- Holds a stepper motor in line with a driven shaft. Datum: the housing's side face and the shaft axis.
- Housing: 16 mm register bore; M4 threads at ±13 mm along the beam and ±7 mm in height; a 3 mm pin standing 3 mm out, 18.5 mm above the axis. The machine bed is 23 mm below the axis next to the housing; the machine leaves room under the motor and guards the coupling.
- Driven shaft: 8 mm, ends 20.5 mm out. The motor shaft is 21 mm long, and the two ends must be 9.5 mm apart.
- Coupling: 25 mm diameter, from 9.9 to 48.1 mm out. Its clamp screws, 3.4 mm from each end, need a key after assembly; the motor-side one is reached from below.
- Motor: NEMA 23, 57 mm square, M4 screws on 47.14 mm square, 38.1 mm pilot 1.6 mm high; 1.05 kg, centre about 38 mm beyond its face.
- Torque 1.8 N m. Indoors. 400 a year.

The shaft lengths put the motor face at 20.5 + 9.5 + 21 = 51 mm. Plates and spacers would stack their errors between the two shafts, so the bracket is milled in one piece from 6061-T6 square bar and black anodised.

The foot and flange are each 9.5 mm thick, which leaves 0.4 mm between foot and coupling. A 38.1 mm bore runs from the motor face to the foot. It centres the motor, clears the coupling and gives straight access to the four foot screws. A 15.96 mm spigot centres the other end.

Windows above and below leave two side webs 16 mm high, with R4 corners for the cutter. The motor's weight makes about 0.8 N m at the foot, roughly 1 MPa in the webs. A bay 16 mm wide, cut into the flange from below, reaches the motor-side clamp screw. The foot is 44 mm high and stays 1 mm above the bed. The flange, from 41.5 mm out, reaches 5.5 mm below the bed's top, into the room left under the motor.

CAD program (CadQuery, mm):

```python
"""Motor bracket. Along x from the foot's face: foot, two webs, motor flange."""

import cadquery as cq

CLEARANCE = {3: 3.4, 4: 4.5, 5: 5.5}
COUNTERBORE = {3: (6, 3.5), 4: (7.5, 4.5), 5: (10, 5.5)}  # ISO 4762 heads
DRILL_PAST = 2  # full drill diameter beyond a thread or a reamed length
EDGE, LEAD_IN, CORNER = 0.5, 0.3, 1
FIT = 0.04
DOWEL_DRILL = 2.8
DOWEL_SLIP = 3.05
DOWEL_SLIP_DEPTH = 4
REGISTER_D = 16
MOTOR_SQUARE = 57
MOTOR_HOLES = 47.14
PILOT_D = 38.1
BRACKET_L, BRACKET_WALL, FOOT_H, WEB_H, WEB_R = 51, 9.5, 44, 16, 4
FOOT_SCREWS, FOOT_DOWEL_Z, SPIGOT_L, SHAFT_HOLE = (26, 14), 18.5, 2.5, 10
KEY_BAY_W, KEY_BAY_DEPTH, KEY_BAY_R = 16, 7, 3.5  # opens the flange from below for the motor hub's clamp screw

foot_face = cq.Workplane("YZ")
foot_inside = cq.Workplane("YZ", origin=(BRACKET_WALL, 0, 0))
motor_face = cq.Workplane("YZ", origin=(BRACKET_L, 0, 0))

foot = (
    cq.Workplane("YZ")
    .rect(MOTOR_SQUARE, FOOT_H)
    .extrude(BRACKET_L / 2)
    .edges("|X")
    .fillet(CORNER)
    .faces("<X")
    .edges()
    .chamfer(EDGE)
)
flange = (
    cq.Workplane("YZ", origin=(BRACKET_L / 2, 0, 0))
    .rect(MOTOR_SQUARE, MOTOR_SQUARE)
    .extrude(BRACKET_L / 2)
    .edges("|X")
    .fillet(CORNER)
    .faces(">X")
    .edges()
    .chamfer(EDGE)
)
windows = (  # windows above and below the coupling
    cq.Workplane("XZ")
    .pushPoints([(BRACKET_L / 2, side * (WEB_H + MOTOR_SQUARE) / 2) for side in (-1, 1)])
    .rect(BRACKET_L - 2 * BRACKET_WALL, MOTOR_SQUARE)
    .extrude(MOTOR_SQUARE, both=True)
    .edges("|Y")
    .fillet(WEB_R)
)
key_bay = (
    cq.Workplane("XY")
    .center(BRACKET_L - BRACKET_WALL, 0)
    .rect(2 * KEY_BAY_DEPTH, KEY_BAY_W)
    .extrude(-MOTOR_SQUARE / 2)
    .edges("|Z")
    .fillet(KEY_BAY_R)
)
spigot = (
    cq.Workplane("YZ")
    .circle((REGISTER_D - FIT) / 2)
    .extrude(-SPIGOT_L)
    .faces("<X")
    .edges()
    .chamfer(EDGE)
)
bracket = foot.union(flange).cut(windows).cut(key_bay).union(spigot)

# motor pilot and shaft
bracket = (
    bracket.copyWorkplane(motor_face)
    .hole(PILOT_D, BRACKET_L - BRACKET_WALL)
    .edges(cq.selectors.NearestToPointSelector((BRACKET_L, 0, 0)))
    .chamfer(LEAD_IN)
    .copyWorkplane(motor_face)
    .hole(SHAFT_HOLE, BRACKET_L + SPIGOT_L)
)

# motor screws and foot screws
bracket = (
    bracket.copyWorkplane(motor_face)
    .rarray(MOTOR_HOLES, MOTOR_HOLES, 2, 2)
    .hole(4, BRACKET_WALL)
    .copyWorkplane(foot_inside)
    .rarray(*FOOT_SCREWS, 2, 2)
    .cboreHole(CLEARANCE[4], *COUNTERBORE[4], depth=BRACKET_WALL)
)

# slip-fit dowel hole in the foot's face
bracket = (
    bracket.copyWorkplane(foot_face)
    .pushPoints([(0, FOOT_DOWEL_Z)])
    .circle(DOWEL_DRILL / 2)
    .cutBlind(DOWEL_SLIP_DEPTH + DRILL_PAST)
    .copyWorkplane(foot_face)
    .pushPoints([(0, FOOT_DOWEL_Z)])
    .circle(DOWEL_SLIP / 2)
    .cutBlind(DOWEL_SLIP_DEPTH)
    .edges(cq.selectors.NearestToPointSelector((0, 0, FOOT_DOWEL_Z)))
    .chamfer(LEAD_IN)
)

result = bracket
```
